Each front wheel of a 2 t forklift hangs on a gear case. The lid closes the case and carries the wheel hub. Origin on the hub axis; the motor axis is at x -130 (mm).

- Case rim: radius 134 about the hub axis, 121 about the motor axis. Its oil chambers are 224 and 140 in diameter.
- M10 bolts: radius 123.5 at ±25°, ±65° and ±105° about the hub; radius 108 at ±100° and ±150° about the motor.
- Two 16 mm dowels stand in the case at (-72, ±112). Their spacing varies by ±0.07.
- Outside sits a gear ring with a 70 mm spigot, 11 long. Five M12 bolts pull it on from outside, on a 176 circle, the first at 60°.
- Oil passes to the ring at (0, ±67), through 14 mm ways.
- Wheel load 23 kN, 114 outside the lid.
- 240 a year.

The wheel load bends the joint with 23 x 0.114 = 2.6 kN m. The hardest-pulled of the five hub bolts sees about 4 x 2.6 / (5 x 0.176) = 12 kN. The lid is therefore S355 plate, 12 mm thick, which gives the M12 threads one diameter of grip and takes in the whole spigot.

It is flat, so it is cut from plate, about 1 mm larger all round than the case's rim. A casting would add a pattern and gain nothing.

The 70 mm bore centres the ring. Relative to it, one dowel has a round 16 mm hole that places the lid. The other has a slot 16 x 18, pointing at the first, because two round holes would bind when the spacing is off by 0.07. Bore, hole and slot are cut in one set-up.

Two 14 mm holes pass oil below and air above. The M10 holes are 11 mm, so the dowels do the locating.

The part in CadQuery (millimetres):

```python
"""Gear case lid."""

import math
import cadquery as cq

SIDES = (-1, 1)
CLEAR = {3: 3.4, 4: 4.5, 5: 5.5, 6: 6.6, 8: 9, 10: 11, 12: 13.5, 16: 17.5, 20: 22}  # ISO 273 medium
DRIVE_M = 2.5
DRIVE_TEETH = (19, 85)
MOTOR_X = -DRIVE_M * sum(DRIVE_TEETH) / 2
CASE_LID_T = 12
CASE_R = (135, 122)
DOWEL, CASE_DOWELS = (16, 80), [(-72, s * 112) for s in SIDES]  # diameter and length; tight in the case, they locate the lid
DOWEL_SLIP = 1  # each way: in the lid the second dowel stands in a slot that points at the first


def polar(r, angles, centre=(0, 0)):
    return [(centre[0] + r * math.cos(math.radians(a)), centre[1] + r * math.sin(math.radians(a))) for a in angles]


def ring_of(n, circle, start=0, centre=(0, 0)):
    return polar(circle / 2, [start + 360 * k / n for k in range(n)], centre)


def case_bolts():
    return polar(123.5, (-105, -65, 65, 105)) + polar(108, (-150, -100, 100, 150), (MOTOR_X, 0))


CASE_SCREWS = polar(123.5, (-25, 25))
HUB_BOLTS = ring_of(5, 176, 60)
OIL_WAY, OIL_WAYS = 14, [(0, s * 67) for s in SIDES]  # through lid and ring: oil below and air above reach the planets and the wheel bearings


def case_outline():
    front, rear = CASE_R
    turn = math.degrees(math.acos((rear - front) / MOTOR_X))
    a, b = polar(front, (180 - turn, 0, turn - 180)), polar(rear, (turn - 180, 180, 180 - turn), (MOTOR_X, 0))
    return (
        cq.Workplane("XY")
        .moveTo(*a[2])
        .threePointArc(a[1], a[0])
        .lineTo(*b[2])
        .threePointArc(b[1], b[0])
        .close()
    )


holes = {CLEAR[10]: case_bolts() + CASE_SCREWS, 12: HUB_BOLTS, DOWEL[0]: CASE_DOWELS[:1], 70: [(0, 0)], OIL_WAY: OIL_WAYS}

result = (
    case_outline()
    .extrude(CASE_LID_T)
    .faces(">Z")
    .workplane(origin=(0, 0, 0))
    .pushPoints(CASE_DOWELS[1:])
    .slot2D(DOWEL[0] + 2 * DOWEL_SLIP, DOWEL[0], 90)
    .cutThruAll()
)
for d, centres in holes.items():
    result = result.pushPoints(centres).hole(d)
```
